- Holds the window of a small cabin door, so that the operator can see out through the whole door.
- Doorway: 530 mm wide, and 1,316 mm high from the deck.
- Window: laser-guard acrylic, 6 mm thick, about 5 kg, mounted from inside on a 12 mm wide band of foam tape.
- Two weld-on hinges on one side, their middles 200 and 1,080 mm above the deck.
- A handle with 12 mm legs, 210 mm apart, on the other side, 635 mm above the deck. Pull: about 100 N.
- Opened several times a shift by someone stooping.

Seeing through the whole door means a narrow border, and the border's width follows from what it carries. The 12 mm tape needs room on the inside, and the handle's legs need room on the outside. At 26 mm both fit.

The frame is a single ring, laser cut from 3.04 mm S235, with no corner joints to weld and straighten. Outside it measures 520 x 1,296 mm. That leaves 5 mm to the doorway at each side and 10 mm at top and bottom, enough for some sag and an uneven deck. The clear window is 468 x 1,244 mm.

The door can't move without these gaps, but stray light from the 6 kW cladding laser can pass through them to the operator, beside the laser-guard window. The doorway has to shut them, and without that the door is no laser guard. So the cabin frame's designer is asked for 3 mm steel strips behind the window, welded in without gaps, their faces 12 mm in from the frame's outside: 25 mm wide at the sides, and 30 mm at the top and on the deck. The window's edge lies 8 mm inside the frame's, so the strips lap it by 12 mm and stay out of the clear view. On the hinge side the strip breaks from 885 to 977 mm above the deck for the door switch. The switch is 90 mm high and as deep as the strip is wide, so it fills the break but for 1 mm at each end, which is closed with black sealant. The strip on the deck is a step, and is painted yellow. Between the strips, 480 x 1,256 mm is left to climb through.

Alone, such a slim ring would twist. The window taped to it works as a stiffening plate, so no folds are needed. The frame weighs about 2.2 kg, and the hinges carry some 7 kg in all.

Corners are rounded to 4 mm outside and 8 mm inside. Mild steel lets hinges and handle be welded on directly.

CAD program (build123d, mm):

```python
"""Door frame. The origin is the middle of its outside face, 658 mm above the deck; x points to the hinges, y up and z outward."""

from build123d import *

SHEET = 3.04
UP = Location()
CABIN_H = 1366
TUBE = 50
POST_H = CABIN_H - TUBE
DOOR_W, DOOR_GAP, DOOR_BORDER = 530, 5, 26  # the gaps let laser light through until the doorway has its strips behind the window
DOOR_H = POST_H - 20


def oblong(length, width, radius=0.0, centre=(0, 0)):
    with BuildSketch() as sketch, Locations(centre):
        RectangleRounded(length, width, radius) if radius else Rectangle(length, width)
    return sketch.sketch


def prism(sketch, z0, z1, at=UP, mode=Mode.ADD, taper=0.0):
    face = (at * Pos(0, 0, z0) * sketch).faces()
    way = Plane(at).z_dir * (1 if z1 > z0 else -1)
    extrude([f if f.normal_at().dot(way) > 0 else -f for f in face], amount=abs(z1 - z0), taper=taper, mode=mode)


def door_outline(inset, radius=0):
    return oblong(DOOR_W - 2 * DOOR_GAP - 2 * inset, DOOR_H - 2 * inset, radius)


with BuildPart() as frame:
    prism(door_outline(0, 4) - door_outline(DOOR_BORDER, 8), -SHEET, 0)

result = frame.part
```
